The turret of a robot arm may turn just past half a turn each way, and then a sliding block must stop it. The block slides 32 mm each way on a fixed 39.9 mm rod, which lies tangentially 254 mm from the turret's axis. Heights here are from the rod's centre. A flat bed lies at -32 mm and the turret's underside at +35. A groove in the turret, between radii 222 and 265 mm, rises to +75, and a lug 20 mm wide hangs in it down to +38. Fixed posts face each other 240 mm apart along the rod. Between block and post, on each side, goes a steel tube of 48 x 3 mm, 70 mm long outside the block, whose end is turned to 47.06 mm for a press fit. In an overrun the lug pushes with 85 kN, once. The yearly need is 1,500.

An 85 kN blow on a small tooth calls for tempered 42CrMo4, sawn from flat bar and milled.

The body is 58 mm wide and 36 mm long, bored 40 mm for the rod. Its flat sole runs 0.5 mm above the bed, so the block can't roll round the rod. The 36 mm length follows from the posts: 240 less two tubes of 70 and two travels of 32.

The tooth is 18 mm thick and rises to +68 mm, so it overlaps the lug by 30 mm. It stands on the side toward the turret's axis because the block slides straight while the groove is round. Centred over the rod, its corner would swing out to 268 mm and hit the groove's wall; here it reaches 248.

At the tooth's root the bending stress is 85,000 x 21 / (18 x 36² / 6) = 459 MPa, which mild steel wouldn't bear. Each end has a seat of 47 mm, 6 mm deep, for its tube. The block is renewed after an overrun.

The part in build123d (millimetres):

```python
"""Stop dog. The turret's axis is x = y = 0, and z is up; the rod's centre line runs along y at x = -254, z = 270."""

import math
from typing import NamedTuple
from build123d import *

class Seat(NamedTuple):
    """A machined round face or bore, depth below its plane. keep: a spigot left standing; lead: the lead-in chamfer of a fit."""
    name: str
    plane: Plane
    d: float
    depth: float = 0
    lead: float = 0
    keep: float = 0
    rise: float = 5  # metal is cleared this far above the plane
    bored: str = ""  # "through" or "blind": finished to H7 with a boring head


class Pad(NamedTuple):
    """A machined oblong face."""
    name: str
    plane: Plane
    w: float
    h: float
    rise: float = 5


class Rim(NamedTuple):
    """The edge round an oblong face, broken with a chamfer mill. r: the face's corners."""
    name: str
    plane: Plane
    w: float
    h: float
    r: float = 0


EDGE = 0.5
CUTTER_R = 10
PITCH = {4: 0.7, 6: 1, 8: 1.25, 10: 1.5, 12: 1.75, 16: 2, 20: 2.5, 24: 2}
DOG_X = -254
DOG_Z = 270
DOG_HALF = (29, 18)
DOG_TOOTH = (18, 338)
DOG_ROD = 40
CRUSH_D = 48
CRUSH_SEAT = 6
POST_Z = (238, 302)


def facing(way, x=0, y=0, z=0):
    """The plane through a point that looks along +X, -Y and so on."""
    normal = [(1 if way[0] == "+" else -1) * (axis == way[1]) for axis in "XYZ"]
    return Plane((x, y, z), (0, 1, 0) if way[1] == "X" else (1, 0, 0), tuple(normal))


DOG_FACES = [facing(way, DOG_X, 0, DOG_Z).offset(DOG_HALF[1]) for way in ("+Y", "-Y")]


def outline(plane, corners, radius=0):
    """A sketch through corners (u, v), or (u, v, fillet)."""
    with BuildSketch(plane) as sketch:
        Polygon(*[c[:2] for c in corners], align=None)
        for c in corners:
            if r := c[2] if len(c) > 2 else radius:
                fillet(sketch.vertices().sort_by_distance((*c[:2], 0))[0], r)
    return sketch.sketch


def slab(plane, corners, thick, radius=0, edge=0, draft=0, mode=Mode.ADD):
    """Extrudes an outline along its plane's normal, with drafted sides and rounded rims if asked."""
    with BuildPart(mode=Mode.PRIVATE) as piece:
        extrude(outline(Plane.XY, corners, radius), thick, dir=(0, 0, 1), taper=draft)
        if edge:
            rims = piece.edges().group_by(Axis.Z)
            fillet(rims[-1] if draft else rims[0] + rims[-1], edge)
    add(plane.location * piece.part, mode=mode)


def oblong(u0, u1, v0, v1):
    return [(u0, v0), (u1, v0), (u1, v1), (u0, v1)]


def block(x, y, z, radius=0, edge=0, mode=Mode.ADD):
    slab(Plane.XY.offset(z[0]), oblong(*x, *y), z[1] - z[0], radius, edge, mode=mode)


def lathe(corners, plane=Plane.XY, mode=Mode.ADD):
    """Revolves a half section (radius, height, fillet) about the plane's normal."""
    revolve(outline(Plane(plane.origin, plane.x_dir, -plane.y_dir), corners), Axis(plane.origin, plane.z_dir), mode=mode)


def rod(d, z0, z1, plane=Plane.XY, spots=((0, 0),), mode=Mode.ADD):
    with Locations(*[plane.location * Pos(u, v, (z0 + z1) / 2) for u, v in spots]):
        Cylinder(d / 2, abs(z1 - z0), mode=mode)


def pitch(holes):
    return holes.fine or PITCH[holes.d]


def drilled(holes):
    """Diameter and full depth of the drill that goes first."""
    if "tap" in holes.kind:
        return holes.d - pitch(holes), holes.depth + 3 * pitch(holes) * (holes.kind == "tap")
    return (holes.d, holes.depth) if holes.kind in ("clear", "blind") else (holes.d - 0.3, holes.depth + (holes.kind == "dowel"))


def point(d, tip=140):
    """Length of a drill's point."""
    return d / 2 / math.tan(math.radians(tip / 2))


def cutter(cut):
    """The room that one machined feature takes."""
    with BuildPart(mode=Mode.PRIVATE) as tool:
        if isinstance(cut, Pad):
            block((-cut.w / 2, cut.w / 2), (-cut.h / 2, cut.h / 2), (0, cut.rise), CUTTER_R)
        elif isinstance(cut, Rim):
            a, b = cut.w / 2 + EDGE, cut.h / 2 + EDGE
            block((-a - 1, a + 1), (-b - 1, b + 1), (-2 * EDGE, 0))
            slab(Plane.XY.offset(-2 * EDGE), oblong(-a, a, -b, b), 2 * EDGE, cut.r + EDGE if cut.r else 0, draft=45, mode=Mode.SUBTRACT)
        elif isinstance(cut, Seat) and cut.keep:
            r, k = cut.d / 2, cut.keep / 2
            lathe([(k, -cut.depth), (r, -cut.depth), (r, cut.rise), (k - cut.lead, cut.rise)] + [(k - cut.lead, 0), (k, -cut.lead)] * bool(cut.lead))
        elif isinstance(cut, Seat):
            r = cut.d / 2
            mouth = [(r, -cut.lead), (r + cut.lead, 0), (r, 0)] if cut.lead else []
            lathe([(0, -cut.depth), (r, -cut.depth), *mouth, (r, cut.rise), (0, cut.rise)])
        else:
            d, deep = drilled(cut)
            if cut.kind in ("tap", "dowel", "blind"):
                lathe([(0, -deep - point(d, cut.tip)), (d / 2, -deep), (d / 2, 0), (0, 0)])
            rod(cut.d, -deep if cut.kind == "dowel" else -cut.depth, 1)
            if cut.sink[0]:
                rod(cut.sink[0], -cut.sink[1], 1)
    return [cut.plane.location * Pos(u, v) * tool.part for u, v in getattr(cut, "spots", [(0, 0)])]


def machine(cuts):
    """Takes seats, pads and holes out of the piece."""
    if cuts:
        add([tool for cut in cuts for tool in cutter(cut)], mode=Mode.SUBTRACT)


DOG_BLANK = ((DOG_X - DOG_HALF[0], DOG_X + DOG_HALF[0]), (-DOG_HALF[1], DOG_HALF[1]), (POST_Z[0] + EDGE, DOG_TOOTH[1]))  # its sole keeps it upright
DOG_CUTS = [Pad("step behind the tooth", facing("+Z", DOG_BLANK[0][1] - DOG_TOOTH[0] - 22, 0, POST_Z[1]), 44, 60, DOG_TOOTH[1] - POST_Z[1]),
            Seat("rod way", DOG_FACES[0], DOG_ROD, 2 * DOG_HALF[1], bored="through"), *[Seat("tube seat", face, CRUSH_D - 1, CRUSH_SEAT, EDGE, bored="blind") for face in DOG_FACES]]
machined = True

with BuildPart() as dog:
    block(*DOG_BLANK)
    machine(DOG_CUTS * machined)

result = dog.part
```
